Cartons on a roller conveyor run against this and wait for a robot.
- Datum: the face that the cartons touch, the conveyor's centre line and the rollers' top.
- Cartons: up to 20 kg, 315 mm high, arriving at 0.3 m/s. The rollers may go on pushing with about 80 N.
- Two side rails, 44 mm wide, have their top 13 mm above the rollers and their middle 364 mm each side of the centre line. They end 37 mm behind the face. Each has a hole for M8, 24 mm behind the face.
- The last roller's axis is 29 mm before the face. A guard, spot-welded under this part between the rails, closes the gap below the rails' top.
- The robot's gripper comes down to the carton's top.
- Rubbed by cardboard all day, touched by hands. 150 a year.

The stop spans 728 mm between its screws and takes a 20 kg carton in the middle. A flat strip would spring, so I bend 3.04 mm sheet into a channel: a 140 mm face, a 19 mm lip along its top and a 37 mm flange below. The lip stiffens the free edge and turns a smooth bend toward the hands.

It is stainless 304, because cartons would soon rub a coating off.

The top is 153 mm above the rollers, just short of half the carton's height. The stop therefore meets the carton near its centre of gravity and doesn't tip it, while the gripper stays far above.

The flange ends level with the rails and has one 9 mm hole over each. At 760 mm the piece stays 6 mm inside the rails' outer edges, so no corner sticks out. The lip's two corners, though, stand free 140 mm above the rails, where a hand would catch on them if they were square and their edges as cut. So the sheet's four corners are rounded to 5 mm, and all cut edges are broken by 0.3 mm while the blank is still flat. Laser and press brake make it without any tool of its own.

The model, in build123d:

```python
"""End stop. z = 0 is the floor and the rollers' top is at z = 677; the cartons come along +x and touch the face at x = -832; y = 0 is the conveyor's centre line."""

import math
from functools import cache
from build123d import *

RAIL_LOW = 585
RAIL_H = 105
RAIL_W = 44
RAIL_R = 3.5
RAIL_SPAN = 684
RAIL_TOP, RAIL_MID = RAIL_LOW + RAIL_H, (RAIL_SPAN + RAIL_W) / 2
STOP_X, STOP_T, STOP_H, STOP_FLANGE, STOP_LIP, STOP_SCREW_X = -832, 3.04, 140, 37, 19, -808
STOP_CORNER, EDGE_BREAK = 5, 0.3                       # hands touch the sheet's corners and cut edges
CLEAR = {3: 3.4, 4: 4.5, 5: 5.5, 6: 6.6, 8: 9, 10: 11, 12: 13.5, 16: 17.5}
DOWN = (Align.CENTER, Align.CENTER, Align.MAX)


def cornered(points):
    """Each corner (x, y, size) as (start, middle or None, end): rounded if size > 0, chamfered if size < 0."""
    out = []
    for k, point in enumerate(points):
        here, size = Vector(point[:2]), point[2] if len(point) > 2 else 0
        back, on = ((Vector(p[:2]) - here).normalized() for p in (points[k - 1], points[(k + 1) % len(points)]))
        half = math.radians(back.get_angle(on)) / 2
        reach = size / math.tan(half) if size > 0 else -size
        middle = here + (back + on).normalized() * (size / math.sin(half) - size) if size > 0 else None
        out.append((here + back * reach, middle, here + on * reach))
    return out


def outline(points, plane=Plane.XY):
    """The face inside a list of corners."""
    corners, edges = cornered(points), []
    for (start, middle, end), (following, _, _) in zip(corners, corners[1:] + corners[:1]):
        if (end - start).length > 1e-6:
            edges.append(Edge.make_line(start, end) if middle is None else Edge.make_three_point_arc(start, middle, end))
        if (following - end).length > 1e-6:
            edges.append(Edge.make_line(end, following))
    face = Face(Wire(edges))
    return plane * (face if face.normal_at().Z > 0 else -face)


def shifted(points, by):
    """An open line moved to its left."""
    ways = [(Vector(b) - Vector(a)).normalized() for a, b in zip(points, points[1:])]
    lefts = [Vector(-w.Y, w.X) for w in ways]
    return [tuple(Vector(p) + (a + b) * (by / (1 + a.dot(b))))[:2] for p, a, b in zip(points, lefts[:1] + lefts, lefts + lefts[-1:])]


def folded(points, thickness, radius, plane=Plane.XY):
    """The section of a bent sheet whose metal lies left of the line."""
    inner = shifted(points, thickness)
    lefts = [(Vector(b) - Vector(a)).cross(Vector(c) - Vector(b)).Z > 0 for a, b, c in zip(points, points[1:], points[2:])]
    one = [points[0], *[(*p, radius + thickness * left) for p, left in zip(points[1:-1], lefts)], points[-1]]
    other = [inner[0], *[(*p, radius + thickness * (not left)) for p, left in zip(inner[1:-1], lefts)], inner[-1]]
    return outline(one + other[::-1], plane)


def drilled(places, diameter, depth):
    """Holes that go in along each place's -z."""
    with Locations(*[p * Pos(0, 0, 1) for p in places]):
        Cylinder(diameter / 2, depth + 1, align=DOWN, mode=Mode.SUBTRACT)


@cache
def make_end_stop():
    with BuildPart() as stop:
        line = [(STOP_X + STOP_LIP, RAIL_TOP + STOP_H), (STOP_X, RAIL_TOP + STOP_H), (STOP_X, RAIL_TOP), (STOP_X + STOP_FLANGE, RAIL_TOP)]
        extrude(folded(line, STOP_T, RAIL_R + 0.5, Plane.XZ), RAIL_SPAN / 2 + RAIL_W - 6, both=True)
        fillet(stop.edges().filter_by(Axis.Z).sort_by(SortBy.LENGTH)[:4], STOP_CORNER)   # the short upright edges are the sheet's corners
        drilled([Pos(STOP_SCREW_X, side * RAIL_MID, RAIL_TOP + STOP_T) for side in (-1, 1)], CLEAR[8], STOP_T)
        chamfer(stop.edges().filter_by(GeomType.CIRCLE), EDGE_BREAK)   # from the arcs it runs on along all cut edges
    return stop.part


result = make_end_stop()
```
